We need the seat for a 50 mm tow ball at the back of a towing robot.

All heights are below the ball's centre. The ball stands on a collar 42 mm across, whose underside is at 48 mm; from there an M16 shank goes down another 30 mm and takes a washer and lock nut. To the left and right stand two steel uprights, 92 mm long, with their inner faces 90 mm apart and their tops at 56 mm. Each has two holes for M10 bolts at 74 mm, 29 mm ahead of and behind the ball. Below, at 124 mm, is a fixed steel shelf. The uprights are angles, and their feet are bolted to it with M10 bolts; the holes in feet and shelf are 11 mm, so each upright can be shifted 1 mm sideways before it is tightened.

The trailer pulls back with up to 1,600 N and presses down with 490 N. A damaged ball or seat has to come off with spanners. Outdoor use, 100 a year.

The ball needs a flat top to stand on and two sides to bolt to the uprights, which is a channel with its legs down. I laser-cut it from 4 mm S355, in the cold-forming grade, bend it twice and paint it against rust.

It is 90 mm wide outside, as wide as the gap between the uprights, and 92 mm long like them. That leaves no clearance for the scatter of the bends, so the uprights stay loose on the shelf until the side bolts have drawn them against the saddle. The top has a 17 mm hole for the shank. The legs are 44 mm deep, which puts 18 mm of steel below the centres of the 11 mm bolt holes.

The pull acts 74 mm above the bolts. Four bolts in two pairs, 58 mm apart, take 1,600 × 74 / (2 × 58) = 1,020 N each from the tilting, which is little for M10. Between the legs there are 82 mm, enough for the ball's nut in the middle and the side bolts' nuts next to it. The ball is tightened on the bench, and the saddle is then bolted in as a unit. The bolts in the uprights' feet are tightened last, and loosened first when the saddle has to come out.

The model, in CadQuery:

```python
"""Hitch saddle. X points ahead, and z = 0 is its top face, 48 below the ball's centre. SADDLE_Z and HITCH_BOLT_Z are heights above the ground."""

import cadquery as cq

CLEAR = {3: 3.4, 4: 4.5, 5: 5.5, 6: 6.6, 8: 9, 10: 11, 12: 13, 16: 17}
HITCH_T, HITCH_R, HITCH_L = 4, 4, 92
SADDLE_Z, SADDLE_W, SADDLE_H = 481, 90, 44
HITCH_BOLT_X = 29
HITCH_BOLT_Z = 455

inside = (
    cq.Workplane("XY", origin=(0, 0, -SADDLE_H))
    .box(HITCH_L, SADDLE_W - 2 * HITCH_T, SADDLE_H - HITCH_T, centered=(True, True, False))
    .edges("|X and >Z")
    .fillet(HITCH_R)
)

bolt_holes = (
    cq.Workplane("XZ")
    .pushPoints([(s * HITCH_BOLT_X, HITCH_BOLT_Z - SADDLE_Z) for s in (1, -1)])
    .circle(CLEAR[10] / 2)
    .extrude(SADDLE_W, both=True)
)

saddle = (
    cq.Workplane("XY", origin=(0, 0, -SADDLE_H))
    .box(HITCH_L, SADDLE_W, SADDLE_H, centered=(True, True, False))
    .edges("|X and >Z")
    .fillet(HITCH_R + HITCH_T)
    .cut(inside)
    .cut(bolt_holes)
    .faces(">Z")
    .workplane(origin=(0, 0, 0))
    .hole(CLEAR[16])
)

result = saddle
```
